Closes the side of an optical encoder, holds its lamp over the code disc and carries the circuit board. Heights are from the top of the encoder's metal base.

- Base: 52.6 mm pilot, 2 mm high, below the top; 56 mm outside; three M3 threads on a 24 mm radius at 60, 165 and 300 degrees.
- Code disc: 40 mm, turning, its top at 4 mm; track radius 17.5 mm.
- Lamp: can 4.7 mm, flange 5.4 × 0.4 mm, at 240 degrees over the track, shining down; its leads go up into the board.
- Board: 56 mm, its underside at 13 mm, with holes over the base's threads.
- A pin header, 18 × 2 mm, stands at 22.2 mm radius and 200 degrees; keep clear.
- Near a warm motor; 3,000 a year.

One moulding can seal, space and locate at once. Glass-filled PBT stays stiff and holds its size beside a warm motor, and it does not short the board.

The ring is 56 mm outside with a wall of about 1.5 mm. A skirt reaches 1.5 mm down over the base's pilot with about 0.2 mm of play all round, which centres the lamp and covers the joint against dust. Three hollow posts, 13 mm high, stand over the base's threads, so one set of screws clamps board, ring and base without bending the wall.

The lamp sits in a tube on the track's radius, joined to the wall by a web 1.5 mm thick. The tube starts at 5 mm, 1 mm above the disc. A step at 10.5 mm takes the lamp's flange, and the can fits closely below it, which keeps the beam upright. The mould parts on the board's face, and the walls have draft from there.

The part in CadQuery (millimetres):

```python
"""Dust ring. Stands on the base round the disc, carries the board, and holds the LED over the track."""

from math import cos, radians, sin, tan
import cadquery as cq

DRAFT = tan(radians(1))
CLEAR = {3: 3.4, 4: 4.5, 5: 5.5, 6: 6.6, 8: 9}
ENCODER_D = 56
DUST_H, DUST_WALL, DUST_SKIRT, POST_R, POST_D, POST_ANGLES = 13, 1.5, 1.5, 24, 6.4, (60, 165, 300)
TRACK_R = 17.5
LED_ANGLE = 240
LED_SEAT = 10.5
LED_TUBE_FROM = 5
LED_CAN = 4.7
LED_FLANGE = 5.4


def polar(r, angle):
    return r * cos(radians(angle)), r * sin(radians(angle))


def cone(at, bottom, top, r_bottom, r_top):
    """An upright cone at a point in plan, between two heights."""
    return cq.Workplane(obj=cq.Solid.makeCone(r_bottom, r_top, top - bottom, cq.Vector(*at, bottom)))


POSTS = [polar(POST_R, a) for a in POST_ANGLES]
LED = polar(TRACK_R, LED_ANGLE)

lean = 2 * DRAFT * DUST_H
ring = (
    cq.Workplane("XZ")
    .polyline([
        ((ENCODER_D - lean) / 2, -DUST_SKIRT),
        (ENCODER_D / 2, DUST_H),
        ((ENCODER_D - 2 * DUST_WALL - lean) / 2, DUST_H),
        ((ENCODER_D - 2 * DUST_WALL + 0.05) / 2, -DUST_SKIRT),
    ])
    .close()
    .revolve(360, (0, 0, 0), (0, 1, 0))
)

for post in POSTS:
    ring = ring.union(cone(post, 0, DUST_H, POST_D / 2, POST_D / 2 + lean / 2))
    ring = ring.cut(cone(post, 0, DUST_H, CLEAR[3] / 2 + lean / 2, CLEAR[3] / 2))

arm = (
    cq.Workplane("XY")
    .box(ENCODER_D / 2 - TRACK_R - 1, 6, DUST_WALL, centered=(False, True, False))
    .translate((TRACK_R, 0, DUST_H - DUST_WALL))
    .rotate((0, 0, 0), (0, 0, 1), LED_ANGLE)
)

result = (
    ring.union(arm)
    .union(cone(LED, LED_TUBE_FROM, DUST_H, 3.9, 4.3))
    .cut(cone(LED, LED_TUBE_FROM, LED_SEAT, LED_CAN / 2 + 0.13, LED_CAN / 2 + 0.03))
    .cut(cone(LED, LED_SEAT, DUST_H, LED_FLANGE / 2 + 0.15, LED_FLANGE / 2 + 0.25))
)
```
